A trolley runs on two profile rails along a welded beam of two steel tubes. Something must give each rail a straight, level seat on its tube.
- Rail: 20 mm wide, 1,800 mm long, thirty M5 x 16 screws at 60 mm pitch, the first 30 mm from the end. They reach 7 mm below the rail.
- Tube: top face 60 mm wide with 7.5 mm corner radii and a 5 mm wall; it must not be pierced.
- Rail underside 8 mm above the tube.
- Each of four rail blocks presses with up to 2.5 kN and lifts with up to 1.5 kN.
- Both seats must be level with each other after the beam is welded.
- Number required: 200 a year.

A welded tube is neither straight nor flat enough for a profile rail, and its 5 mm wall is too thin to mill. A strip of flat bar welded on top gives metal that can be machined.

I saw it from 25 mm wide S235 bar. That leaves 2.5 mm on each side of the rail and stays well within the tube's flat top. The bar starts 10 mm thick. Once the beam is welded, 2 mm comes off both pads in one set-up, which makes them level with each other at the required 8 mm.

The thirty M5 holes are tapped after milling, at the rail's own pitch, so they are not moved by the welding. They go through the full 8 mm. The screws use 7 mm of it, nearly nine turns, and stop 1 mm short of the tube. The tube closes the holes below, so the drill and tap must run on into its wall. The 4.2 mm drill goes 10 mm deep at full diameter, which gives a bottoming tap room for its lead of two turns, 1.6 mm. The drill's point takes another 1.3 mm and leaves 1.7 mm of the 5 mm wall unpierced, so the drill must be set to a depth stop.

CAD program (build123d, mm):

```python
"""Reach rail pad."""

from collections import namedtuple
from build123d import *

DOWN = (0, 0, -1)
ON_FACE = (Align.CENTER, Align.CENTER, Align.MIN)
PITCH = {4: 0.7, 5: 0.8, 6: 1, 8: 1.25, 10: 1.5, 12: 1.75, 16: 2}
Guide = namedtuple("Guide", "length width height waist pitch screw hole head sink total gap block_w body_w flange block_l steel_l screws tap deep pad")
LIFT_GUIDE = Guide(1920, 28, 26, 20.5, 80, 8, 9, 14, 12, 42, 6, 90, 58, 16, 97.4, 70, (52, 72), 10, 16, (40, 13))
REACH_GUIDE = Guide(1800, 20, 17.5, 14.6, 60, 5, 6, 9.5, 8.5, 30, 4.6, 44, 44, 8, 77.5, 50.5, (36, 32), 5, 6, (25, 8))
Holes = namedtuple("Holes", "kind d points way depth blind pitch head sink", defaults=(False, 0, 0, 0))


def tapped(d, points, way, depth, blind=False, pitch=None):
    return Holes("tap", d, points, way, depth, blind, pitch or PITCH[d])


def drill(sets):
    """Cuts sets of holes into the piece that is being built."""
    for h in sets:
        with Locations(*[Plane(p, z_dir=h.way) for p in h.points]):
            Cylinder(h.d / 2, h.depth, align=ON_FACE, mode=Mode.SUBTRACT)
            if h.sink:
                Cylinder(h.head / 2, h.sink, align=ON_FACE, mode=Mode.SUBTRACT)
            if h.kind == "countersink":
                Cone(h.head / 2, 0, h.head / 2, align=ON_FACE, mode=Mode.SUBTRACT)
            if h.blind:  # the tap drill runs two pitches past the thread
                core, floor = (h.d - h.pitch) / 2, h.depth + 2 * h.pitch
                Cylinder(core, floor, align=ON_FACE, mode=Mode.SUBTRACT)
                with Locations((0, 0, floor)):
                    Cone(core, 0, 0.6 * core, align=ON_FACE, mode=Mode.SUBTRACT)


def block(size, at=(0, 0, 0), mode=Mode.ADD):
    with Locations(at):
        Box(*size, align=ON_FACE, mode=mode)


def rail_points(guide, z):
    return [(guide.pitch * (k + 0.5), 0, z) for k in range(guide.length // guide.pitch)]


LIFT_RAIL_PAD_HOLES, REACH_RAIL_PAD_HOLES = ([tapped(g.screw, rail_points(g, g.pad[1]), DOWN, g.pad[1])] for g in (LIFT_GUIDE, REACH_GUIDE))
guide = REACH_GUIDE
holes = REACH_RAIL_PAD_HOLES

with BuildPart() as piece:
    block((guide.length, *guide.pad), (guide.length / 2, 0, 0))
    drill(holes)

result = piece.part
```
